- Carries the rotor of a 400 W motor and drives the machine; up to 5000 r/min.
- Datum: mounting face; the output end points to minus.
- Output: 14 h6 to -30, key 5 x 5 x 20 seated 3 mm deep and open at the tip, M4 thread 15 deep.
- Front bearing: bore 15, from 5.5 to 16.5, held both ways.
- Rotor core and end plates: bore 15, from 21.5 to 75.5, slid on from the rear. The core has an inner key 3 wide and 0.8 high.
- Rear bearing: bore 10, from 85.7 to 93.7, pressed on from the rear.
- Encoder hub: bore 6, from 100.2 to 110.3, drawn on by an M3 screw entering 7.5 mm.
- Loads: 196 N across at -15, 68 N along, 3.82 N m.

Diameters must fall toward the rear, because core, bearing and encoder all come on from there. A 19 mm collar between front bearing and core is the largest step and stops both. I turn the shaft from C45 bar and grind the seats between centres. A plain tapped hole would give a centre only a sharp edge to run on, so both begin with a 60° countersink. It is 5 mm wide at the mouth of the M4 hole, and 3.8 mm at the M3 hole, which still leaves a flat rim 0.7 mm wide on the tail for the encoder hub.

The bearing seats are 15.005 and 10.005 mm for a light press. A 14.3 mm circlip groove holds the front ring against the collar. Under the core the shaft is knurled to 15.08 mm. A 3.06 mm keyway, open through the neck, guides the core's key and leaves 0.1 mm under it.

The side load bends most at the front bearing, 26 mm from the load. In the 14.6 mm relief at its rear edge about 4.8 N m remains, so 4,800 / 306 = 16 MPa, low for this steel. Reliefs 0.2 mm deep let the wheel run out at the shoulders. The 5.98 mm tail slips into the encoder hub and has an M3 thread 9 deep.

The part in OpenSCAD (millimetres):

```openscad
// Shaft.

$fn = 96;
eps = 0.01;

LEAD_IN = 0.4;
PITCH = [[2, 0.4], [2.5, 0.45], [3, 0.5], [4, 0.7]];
TAP_LEAD = 3;  // pitches that a blind hole is drilled past its thread
FRONT_BEARING = [15, 35, 11, 21.4];  // 6202, fixed
REAR_BEARING = [10, 26, 8, 15.1];  // 6000, sliding; on the rotor, it passes through the stator and its connection board
BEARING_FIT = 0.005;  // over size, within k5 of both shaft seats: 1 to 9 um on 15, 1 to 7 um on 10
FRONT_BEARING_AT = 5.5;
REAR_BEARING_AT = 85.7;
FRONT_CLIP = [14.3, 2.2, 3.6, 1.7];  // DIN 471 15 x 1: groove, width, lug and plier hole
CLIP_SLOT = 1.1;
STACK = 50;
STACK_AT = 23.5;
ROTOR_KEY = [3, 0.8];  // width and height of the key in the core's bore
ROTOR_KEY_PLAY = 0.06;
PLATE_T = 2;
SHAFT_D = 14;
SHAFT_OUT = 30;
SHAFT_CHAMFER = 1;
KEY = [5, 20];
KEYWAY_DEPTH = 3;
END_THREAD = 15;
END_CENTRE = 5;  // mouth of the thread's 60 degree countersink, on which the shaft runs for grinding
FRONT_SEAT_AT = 2.8;
COLLAR_D = 19;
CORE_SEAT_D = 15;  // knurled
KNURL_FIT = 0.08;
CORE_KEYWAY = [ROTOR_KEY[0] + ROTOR_KEY_PLAY, CORE_SEAT_D / 2 - ROTOR_KEY[1] - 0.1];  // width, and its floor from the axis
RELIEF = 0.2;  // depth of the grooves at ground shoulders
NECK_D = 14;
STUB_D = 9;
STUB_AT = 99.5;
TAIL_D = 6;  // carries the encoder's hub
TAIL_FIT = 0.02;
SHAFT_END_AT = 110.3;
TAIL_THREAD = 9;
TAIL_CENTRE = 3.8;  // likewise; leaves a flat rim for the encoder's hub

// A blind tapped hole, from z = 0 downward.
module tapped_hole(size, thread) {
    drill = size - lookup(size, PITCH);
    depth = thread + TAP_LEAD * lookup(size, PITCH);
    rotate_extrude()
        polygon([[0, eps], [size / 2, eps], [size / 2, -thread], [drill / 2, -thread],
                 [drill / 2, -depth], [0, -depth - drill / 2 * tan(20)]]);
}

// A centre for grinding, from z = 0 downward.
module centre(mouth) {
    rotate_extrude()
        polygon([[0, eps], [mouth / 2, eps], [mouth / 2, 0], [0, -mouth / 2 / tan(30)]]);
}

// Half section of the shaft's outside, from its tip to its tail.
module shaft_profile() {
    end = SHAFT_D / 2;
    front = (FRONT_BEARING[0] + BEARING_FIT) / 2;
    collar = COLLAR_D / 2;
    core = (CORE_SEAT_D + KNURL_FIT) / 2;
    neck = NECK_D / 2;
    rear = (REAR_BEARING[0] + BEARING_FIT) / 2;
    stub = STUB_D / 2;
    tail = (TAIL_D - TAIL_FIT) / 2;
    shoulder = FRONT_BEARING_AT + FRONT_BEARING[2];
    core_from = STACK_AT - PLATE_T;
    core_to = STACK_AT + STACK + PLATE_T;
    rear_to = REAR_BEARING_AT + REAR_BEARING[2];
    polygon([
        [0, -SHAFT_OUT],
        [end - SHAFT_CHAMFER, -SHAFT_OUT], [end, -SHAFT_OUT + SHAFT_CHAMFER],
        [end, FRONT_SEAT_AT - 0.5], [front, FRONT_SEAT_AT],
        [front, shoulder], [collar, shoulder],
        [collar, core_from], [core, core_from],
        [core, core_to + 0.5], [neck, core_to + 2],
        [neck, REAR_BEARING_AT], [rear, REAR_BEARING_AT],
        [rear, rear_to], [stub, rear_to + 1],
        [stub, STUB_AT], [tail, STUB_AT],
        [tail, SHAFT_END_AT - LEAD_IN], [tail - LEAD_IN, SHAFT_END_AT],
        [0, SHAFT_END_AT]
    ]);
}

// Floor diameter and front edge of the circlip's groove, and of the reliefs at the front bearing, the core, the rear bearing and the tail.
shaft_grooves = [
    [FRONT_CLIP[0], FRONT_BEARING_AT - CLIP_SLOT],
    [FRONT_BEARING[0] - 2 * RELIEF, FRONT_BEARING_AT + FRONT_BEARING[2] - CLIP_SLOT],
    [CORE_SEAT_D - 2 * RELIEF, STACK_AT - PLATE_T],
    [REAR_BEARING[0] - 2 * RELIEF, REAR_BEARING_AT],
    [TAIL_D - 2 * RELIEF, STUB_AT]
];

// A round-ended keyway on the +x side, between end centres at z = from and z = to.
module keyway(width, floor, from, to) {
    translate([floor, 0, 0])
        rotate([90, 0, 90])
            linear_extrude(KEYWAY_DEPTH + eps)
                hull()
                    for (z = [from, to])
                        translate([0, z]) circle(d = width);
}

width = KEY[0];
length = KEY[1];

difference() {
    rotate_extrude()
        difference() {
            shaft_profile();
            for (groove = shaft_grooves)
                translate([groove[0] / 2, groove[1]]) square([1, CLIP_SLOT]);
        }

    // open at the tip
    keyway(width, SHAFT_D / 2 - KEYWAY_DEPTH,
           -SHAFT_OUT - length + width / 2, -SHAFT_OUT + length - width / 2);

    // for the core's key, open through the neck
    keyway(CORE_KEYWAY[0], CORE_KEYWAY[1], STACK_AT, REAR_BEARING_AT);

    translate([0, 0, -SHAFT_OUT])
        rotate([180, 0, 0]) {
            tapped_hole(4, END_THREAD);
            centre(END_CENTRE);
        }
    translate([0, 0, SHAFT_END_AT]) {
        tapped_hole(3, TAIL_THREAD);
        centre(TAIL_CENTRE);
    }
}
```
